Design the top of an office file cabinet, with the rail above its upper drawer. Datum: the middle of the cabinet's front upper edge.

- Side walls: inner faces 900.4 mm apart. The rear wall's front face is 500.4 mm back.
- The front posts end 28 mm down, and the part sits on them. The upper drawer's front begins 31 mm down, with a 3 mm gap.
- A bought cam lock sits 410 mm to the right, 14 mm down. Its body is 19 mm in diameter with two flats 16 mm apart, above and below; its head is 22 mm. Its spring retainer grips a panel of up to 1.2 mm, paint included.
- Two cross stiffeners are joined underneath, 58 and 290 mm back.
- Load: 30 kg spread over the surface.
- The front corners are in full view and must look seamless.
- Paint is 0.07 mm a side. 20,000 a year.

Surface and lock rail are one piece, so no joint shows along the front edge. It is 1 mm DC01, pierced and blanked in one stroke, then folded into a pan with the lock rail last. The lock helps to set the thickness: 1 mm and two coats of 0.07 mm make 1.14 mm, within the retainer's 1.2 mm.

The rail is 28 mm high, down to the posts, and runs the full 900.4 mm between the walls. A 14 mm return stiffens its lower edge. The lock hole is 19.4 mm across and 16.4 mm over its flats, 0.4 mm more than the lock. With the flats above and below, 5.8 mm of rail remains on each side, and the flats keep the lock from turning.

Side and rear flanges are 18 mm deep for spot welds and stop 2.5 mm short of the corners. The two front corners are welded and ground smooth before coating.

The part in CadQuery (millimetres):

```python
"""Top."""

import cadquery as cq

PANEL_T = 0.8
DECK_T = 1
RELIEF = 2.5  # thicknesses by which a flange stops short of a corner
WIDTH, DEPTH, HEIGHT = 902, 502, 1000
TOP_RAIL = 28
RETURN = 14
TOP_FLANGE = 18
WALL_X = WIDTH / 2 - PANEL_T
BACK_Y = DEPTH - 2 * PANEL_T
LOCK_X = 410
LOCK_Z = HEIGHT - TOP_RAIL / 2
LOCK_D = 19
LOCK_FLATS = 16
LOCK_PLAY = 0.4


def folded(t, *points):
    """Section of a sheet that lies to the left of the line through the points."""
    face = [cq.Vector(*p) for p in points]
    left = [cq.Vector(0, 0, 1).cross(b - a).normalized() for a, b in zip(face, face[1:])]
    back = [
        p + (m + n) * (t / (1 + m.dot(n)))
        for p, m, n in zip(face, left[:1] + left, left + left[-1:])
    ]
    section = cq.Sketch().polygon([*face, *reversed(back), face[0]])
    # every bend turns left, so the back is the inside
    for outside, inside in zip(face[1:-1], back[1:-1]):
        section.reset().vertices(cq.selectors.NearestToPointSelector(inside.toTuple())).fillet(t)
        section.reset().vertices(cq.selectors.NearestToPointSelector(outside.toTuple())).fillet(2 * t)
    return section.reset()


short = RELIEF * DECK_T
top = (
    cq.Workplane("YZ")
    .placeSketch(folded(DECK_T, (BACK_Y, -TOP_FLANGE), (BACK_Y, 0), (0, 0), (0, -TOP_RAIL / 2)))
    .extrude(WALL_X - short, both=True)
)
lock_rail = (
    cq.Workplane("YZ")
    .placeSketch(folded(DECK_T, (0, -short), (0, -TOP_RAIL), (RETURN, -TOP_RAIL)))
    .extrude(WALL_X, both=True)
)
side_flanges = (
    cq.Workplane("XZ", origin=(0, short, 0))
    .placeSketch(
        folded(DECK_T, (WALL_X, -TOP_FLANGE), (WALL_X, 0), (-WALL_X, 0), (-WALL_X, -TOP_FLANGE))
    )
    .extrude(2 * short - BACK_Y)
)
lock_hole = (
    cq.Workplane("XZ")
    .center(LOCK_X, LOCK_Z - HEIGHT)
    .placeSketch(
        cq.Sketch()
        .circle((LOCK_D + LOCK_PLAY) / 2)
        .rect(2 * LOCK_D, LOCK_FLATS + LOCK_PLAY, mode="i")
    )
    .extrude(-DECK_T)
)

result = top.union(lock_rail).union(side_flanges).cut(lock_hole)
```
